A small supply tank feeds a dosing pump and is cleaned often. It needs a cover that lifts off by hand. Datum: the centre of the tank's top edge, x from back to front.

- The back wall's inner face is at x -97, and it rises 35 mm above the other three walls.
- Three studs with knurled nuts hold the back wall. They stand 13 mm out of its inner face, and the lowest nut's rim is 10 mm above the datum.
- The front wall's outer face is at x 100. The tank is 400 long, y -200 to 200.
- Refill pipe, 7 mm bore, at (60, 165); the tank's outlet is near the other end.
- Level sensor with an M12 thread at (60, 90), held by a nut on either side.
- Dust and drips from above must stay out of the liquid.
- The tank slopes by 1 degree along y, and the cover must not creep.
- Watery reagents touch it as splash and vapour.
- 40 a year.

Since vapour and splash reach the underside, the lid is 316 stainless. It is 1.5 mm sheet, laser cut and folded, and weighs about 1 kg, light enough for one hand and heavy enough to lie still.

It is 197 mm wide, from the back wall's face to the front wall's outside, so the raised back stops it in that direction. Two 14 mm flanges hang over the tank's ends with 2 mm of play each. They shed drips outside and stop the lid from creeping down the slope. Toward the front only its weight holds it, which is the price of lifting it off without a catch. It is drawn 15 mm forward, clear of the nuts, and then lifted.

The lid's back edge is turned up 8 mm. A flat edge would only butt against the back wall, right over the liquid, and water that runs back across the lid would get in through the seam.

Water that runs down the wall would still get in behind the turned-up edge, so a strip over it is asked of the tank's designer: 316 stainless, 5 mm wide, 1.5 mm thick and 400 mm long, with its underside 10 mm above the datum and an unbroken weld along its top. It reaches 3.5 mm further from the wall than the edge does, so that drips fall on the lid, and ends 1.5 mm short of the nuts' rims, which begin 6.5 mm from the wall. The edge slides out 2 mm below both strip and nuts.

A 7 mm hole matches the refill pipe's bore, so the pipe can be welded on top. The sensor's hole is 12.3 mm, clamped between its nuts.

The model, in CadQuery:

```python
"""Tank lid. Folded face down: z = 0 is its top face, z points down into the tank, and its y is the brief's -y. It lies against the tank's back with a turned-up edge, and its two flanges hang over the ends."""

import math

import cadquery as cq

SKIN_T = 1.5
NOZZLE_D = 10
TANK_W = 200
TANK_L = 400
TANK_T = 3
TANK_INLET_AT = (60, 165)
TANK_SENSOR_AT = (60, 90)
SPOUT_WALL = 1.5
SENSOR_D = 12
BACK_EDGE_H = 8  # from the lid's underside; it leaves 2 mm under the strip that is asked for on the tank's back wall
UP, DOWN, LEFT = (0, 0, 1), (0, 0, -1), (-1, 0, 0)


def flange(t, height, length, edge, outward, way=UP):
    """A flange that runs along way at an inner radius of t; edge is the middle of its outer face, level with the sheet's other side."""
    normal = cq.Vector(outward).cross(cq.Vector(way))
    c = math.sqrt(0.5)
    return (
        cq.Workplane(cq.Plane(origin=edge, xDir=outward, normal=normal))
        .moveTo(0, 2 * t)
        .lineTo(0, height)
        .lineTo(-t, height)
        .lineTo(-t, 2 * t)
        .threePointArc((-2 * t + c * t, 2 * t - c * t), (-2 * t, t))
        .lineTo(-2 * t, 0)
        .threePointArc((-2 * t + c * 2 * t, 2 * t - c * 2 * t), (0, 2 * t))
        .close()
        .extrude(length / 2, both=True)
    )


width, length, t = TANK_W - TANK_T, TANK_L + 2 * SKIN_T + 4, SKIN_T
flat, middle = width - 2 * t, TANK_T / 2 + t  # the sheet in front of the back edge's bend

lid = (
    cq.Workplane("XY")
    .moveTo(middle, 0)
    .rect(flat, length - 4 * t)
    .moveTo(TANK_INLET_AT[0], -TANK_INLET_AT[1])
    .circle((NOZZLE_D - 2 * SPOUT_WALL) / 2)
    .moveTo(TANK_SENSOR_AT[0], -TANK_SENSOR_AT[1])
    .circle((SENSOR_D + 0.3) / 2)
    .extrude(t)
)
for s in (-1, 1):
    lid = lid.union(flange(t, 14, flat, (middle, s * length / 2, 0), (0, s, 0)))
lid = lid.union(
    flange(t, BACK_EDGE_H, length - 4 * t, (TANK_T - TANK_W / 2, 0, t), LEFT, DOWN)
)  # upward once the lid is turned over

result = lid
```
